The ABS front cover of a medical cabinet must show no screws. Something behind it has to join it to the steel wall inside, at four places.
- Datum: x rearward, y sideways from the cabinet's middle.
- The cover's inside is an upright cylinder of 727 mm radius about x = 395, y = 0.
- The wall's front face is at x = −236. It has 6 mm holes at y = ±228 for M5 screws from behind, which reach 13 mm past that face.
- Cover and trim weigh about 4 kg; any one joint must carry them alone, 40 N.
- The joint to the cover must leave no mark outside.
- The cover comes off for service.
- 400 a year, left and right together.

Bonding is the joint that leaves the outside clean, and ABS bonds well to an ABS cover. The block is milled from ABS plate, since 400 a year don't pay for a mould.

It is 30 mm wide and 40 mm high. Its front follows the cover's cylinder less 0.1 mm for the glue, so its length runs from 64 mm on the inner side to 54 mm on the outer. The bond has over 1,200 mm², and 40 N load it with only 0.03 MPa.

The rear face is flat against the wall. An M5 thread, 16 mm deep, takes the screw's 13 mm with room at the end. It sits at half height, so the block turned upside down fits the other side and one part serves all four places.

The part in CadQuery (millimetres):

```python
"""Front block. Bonded inside the curved front, and screwed to the bulkhead from behind."""

import cadquery as cq

SKIN = 3
NOSE_X = -335
NOSE_R = 730
BLOCK_H = 40
FRONT_BLOCK_Y = 228
FRONT_BLOCK_W = 30
GLUE_LINE = 0.1
SHEET = 3
WALL_X = -233

# M5 tapped hole
THREAD_D = 5
PITCH = 0.8
THREAD_DEPTH = 16
PILOT_D = THREAD_D - PITCH
DRILL_DEPTH = THREAD_DEPTH + 2 * PITCH
POINT = 0.3 * PILOT_D

block_length = WALL_X - NOSE_X
back_x = WALL_X - SHEET

curved_front = (
    cq.Workplane("XY", origin=(NOSE_X + NOSE_R, 0, 0))
    .circle(NOSE_R - SKIN - GLUE_LINE)
    .extrude(BLOCK_H, both=True)
)

# Drilled from the back face towards the nose
tapped_hole = (
    cq.Workplane(cq.Plane(origin=(back_x, FRONT_BLOCK_Y, 0), xDir=(-1, 0, 0), normal=(0, 0, 1)))
    .polyline([
        (-0.2, 0),
        (-0.2, THREAD_D / 2),
        (THREAD_DEPTH, THREAD_D / 2),
        (THREAD_DEPTH, PILOT_D / 2),
        (DRILL_DEPTH, PILOT_D / 2),
        (DRILL_DEPTH + POINT, 0),
    ])
    .close()
    .revolve(360, (0, 0, 0), (1, 0, 0))
)

result = (
    cq.Workplane("XY")
    .box(block_length, FRONT_BLOCK_W, BLOCK_H)
    .translate((back_x - block_length / 2, FRONT_BLOCK_Y, 0))
    .intersect(curved_front)
    .cut(tapped_hole)
)
```
